The left forearm of a small humanoid joins a driven elbow to a fixed wrist. Its datum is the underside of the elbow bracket, directly below the elbow axis, with x away from the body, y to the rear and z up.

- The bracket's web is 2 mm thick and 20 mm wide in y. Its screw holes are at (±15, ±4.95), for thread-forming screws 2.9 x 9.5 mm.
- The elbow axis runs along x, 28.5 mm above the datum. The servo can stall at 1.96 N m.
- The elbow bends the forearm forward. Its top would meet the bracket of the arm's twist servo at 93° with the arm untwisted, and at 86° at the worst twist, so the controller stops it at 90° and 83°.
- The wrist's shoulder lies at z = −101, centred at x = 9.2. A spigot of 24 x 20 mm with 5 mm corners rises 10 mm from it, with a pilot hole for the same kind of screw in its rear face 5 mm up.
- The hand may hold 0.1 kg.
- The forearm is visible and should look like a limb. Indoor use, 20 a year.

The limb could be printed standing on its flat top, but the ledge round the wrist socket would then hang 2 to 4 mm over the hollow, and the layers would show. So I have it sintered in PA12. It tapers from 54.5 x 48 mm at the elbow to 33 x 27 mm at the wrist. The outer rear edge is rounded more than the others.

The inside is hollow with walls of about 2 mm. The wrist socket opens into the hollow, which lets loose powder out.

A 3 mm top with four 7 mm bosses takes the bracket's screws in pilots 9.5 mm deep. If the servo stalls, the two screws farther from the web's edge each pull 1960 × 14.95 / 498 = 59 N.

The socket is 24.6 x 20.6 mm, 0.3 mm clear of the spigot on each side. One screw from the rear holds the wrist, with its head on a flat spot face cut into the sloping wall.

CAD program (build123d, mm):

```python
"""Left forearm."""

import math
from functools import cache
from build123d import *

M3_CLEAR = 3.2
PILOT = 2.3
PILOT_DEPTH = 9.5
BOSS_D = 7.0
PLAY = 0.3
LEAD_IN = 0.4
WALL = 2.0  # of the shell
HORN_PCD = 14.0
GRID = 10.0
HORN_R = HORN_PCD / 2
DIAGONAL = HORN_R * math.cos(math.radians(45))


def corners(u, v):
    return [(a * u, b * v) for a in (1, -1) for b in (1, -1)]


WEB_OUTER = corners(DIAGONAL, 1.5 * GRID)
FOREARM_L, FOREARM_TOP, FOREARM_END, FOREARM_EDGE = 101.0, (54.5, 48.0, 9.0), (33.0, 27.0, 6.0), 0.8
FOREARM_HEEL, FOREARM_LID = 1.9, 3.0  # the outer rear edge is this many times rounder
WRIST_X = 9.2
SPIGOT = (24.0, 20.0, 5.0)
SPIGOT_L = 10.0
WRIST_SCREW_Z = 5.0


def across(y):
    """The plane of x and z at y; it extrudes toward the front."""
    return Plane.XZ.offset(-y)


def drill(plane, points, d, depth, both=False, mode=Mode.SUBTRACT):
    """Round holes, or bosses, from a plane of the piece in hand."""
    with BuildSketch(plane) as rounds:
        with Locations(*points):
            Circle(d / 2)
    extrude(rounds.sketch, amount=depth, both=both, mode=mode)


def bosses(plane, points, height, d=BOSS_D):
    drill(plane, points, d, height, mode=Mode.ADD)


def rounded(plane, w, h, r, at=(0, 0), rim=0):
    """A rectangle with round corners, or its rim alone."""
    with BuildSketch(plane) as outline:
        with Locations(at):
            RectangleRounded(w, h, r)
            if rim:
                RectangleRounded(w - 2 * rim, h - 2 * rim, r - rim, mode=Mode.SUBTRACT)
    return outline.sketch


def forearm_section(z, x, size, inset=0.0):
    w, d, r = size[0] - 2 * inset, size[1] - 2 * inset, size[2] - inset
    with BuildSketch(Plane.XY.offset(z)) as outline:
        with Locations((x, 0)):
            Rectangle(w, d)
        heel, *others = sorted(outline.vertices(), key=lambda v: -v.X - v.Y)
        fillet(others, r)
        fillet(outline.vertices().sort_by_distance(tuple(heel))[0], size[2] * FOREARM_HEEL - inset)
    return outline.sketch


@cache
def make_left_forearm():
    """Its top lies at z = 0 under the elbow bracket; +x is away from the body."""
    end, rear = Plane.XY.offset(-FOREARM_L), across(FOREARM_END[1] / 2)
    screw, holes = [(WRIST_X, WRIST_SCREW_Z - FOREARM_L)], [(v, u) for u, v in WEB_OUTER]
    with BuildPart() as forearm:
        loft([forearm_section(0, 0, FOREARM_TOP), forearm_section(-FOREARM_L, WRIST_X, FOREARM_END)])
        fillet(forearm.faces().sort_by(Axis.Z)[-1].edges(), FOREARM_EDGE)
        share = 1 - (SPIGOT_L + 1) / FOREARM_L
        lower = tuple(a + (b - a) * share for a, b in zip(FOREARM_TOP, FOREARM_END))
        loft([forearm_section(-FOREARM_LID, 0, FOREARM_TOP, WALL + LEAD_IN), forearm_section(-FOREARM_L * share, WRIST_X * share, lower, WALL)], mode=Mode.SUBTRACT)
        extrude(rounded(end, SPIGOT[0] + 2 * PLAY, SPIGOT[1] + 2 * PLAY, SPIGOT[2] + PLAY, (WRIST_X, 0)), amount=SPIGOT_L + WALL, mode=Mode.SUBTRACT)
        bosses(Plane.XY.offset(-WALL), holes, WALL - PILOT_DEPTH)
        drill(Plane.XY, holes, PILOT, -PILOT_DEPTH)
        drill(rear, screw, BOSS_D - 1, -WALL)  # spot face
        drill(rear, screw, M3_CLEAR, 3 * WALL)
    return forearm.part


result = make_left_forearm()
```
